Under a bait boat, a cage of nine 3 mm stainless bars surrounds a 42 mm propeller. Two of these frames hold the bars in place, one near their aft ends and one 70 mm ahead of it, just behind the bend from which the bars rise toward the hull. Build 300 a year.

Origin: the boat's centreline at the hull's flat underside.

- The bars run fore and aft. Their centres lie on a half circle of 29.5 mm radius about a point 26 mm down, and on its vertical tangents above that.
- The frame stands outside the bars and is welded to them.
- It ends in two stainless plates, 2 mm thick, screwed under the hull; each reaches from 25 to 36 mm off the centreline. It must not touch the hull.
- Water flows past from ahead; drag should be small.
- Set down on the ground, the boat presses up to 42 N on its lowest point.

The bars' outer sides lie on a U of 31 mm radius, so the frame is a U with that inside. I bend it from 2 x 6 mm stainless 304 flat bar to a 32 mm centre radius, with straight legs. The alloy is the same as that of bars and plates, which suits welding.

The strip's 6 mm lie along the boat. The flow meets only a 2 mm edge, and each bar gets a 6 mm seat for its weld.

The legs stand 32 mm off the centreline, within the plates, and run up through them to 0.2 mm below the hull. They can be welded there without holding the plate off.

For strength I take the worst case, with feet free to spread: 42 / 2 x 32 = 670 N mm on 4 mm³ is 168 MPa, below the steel's yield of about 205. The welded feet lower it further.

CAD program (FreeCAD, mm):

```python
"""Guard hoop. Its origin is the centre of its bend, 26 mm below the hull's flat underside."""

import FreeCAD as App
import Part
from FreeCAD import Vector

HOOP_STRIP = (2, 6)  # thickness, width
GUARD_R, GUARD_Z = 32, -26  # radius and centre of the hoops
HOOP_LEG = -GUARD_Z - 0.2  # its ends stand in the feet

thickness, width = HOOP_STRIP
outer = GUARD_R + thickness / 2
inner = GUARD_R - thickness / 2
y = -width / 2

outline = Part.Wire([
    Part.LineSegment(Vector(outer, y, HOOP_LEG), Vector(outer, y, 0)).toShape(),
    Part.Arc(Vector(outer, y, 0), Vector(0, y, -outer), Vector(-outer, y, 0)).toShape(),
    Part.LineSegment(Vector(-outer, y, 0), Vector(-outer, y, HOOP_LEG)).toShape(),
    Part.LineSegment(Vector(-outer, y, HOOP_LEG), Vector(-inner, y, HOOP_LEG)).toShape(),
    Part.LineSegment(Vector(-inner, y, HOOP_LEG), Vector(-inner, y, 0)).toShape(),
    Part.Arc(Vector(-inner, y, 0), Vector(0, y, -inner), Vector(inner, y, 0)).toShape(),
    Part.LineSegment(Vector(inner, y, 0), Vector(inner, y, HOOP_LEG)).toShape(),
    Part.LineSegment(Vector(inner, y, HOOP_LEG), Vector(outer, y, HOOP_LEG)).toShape(),
])
hoop = Part.Face(outline).extrude(Vector(0, width, 0))

result = hoop
Part.show(result)
```
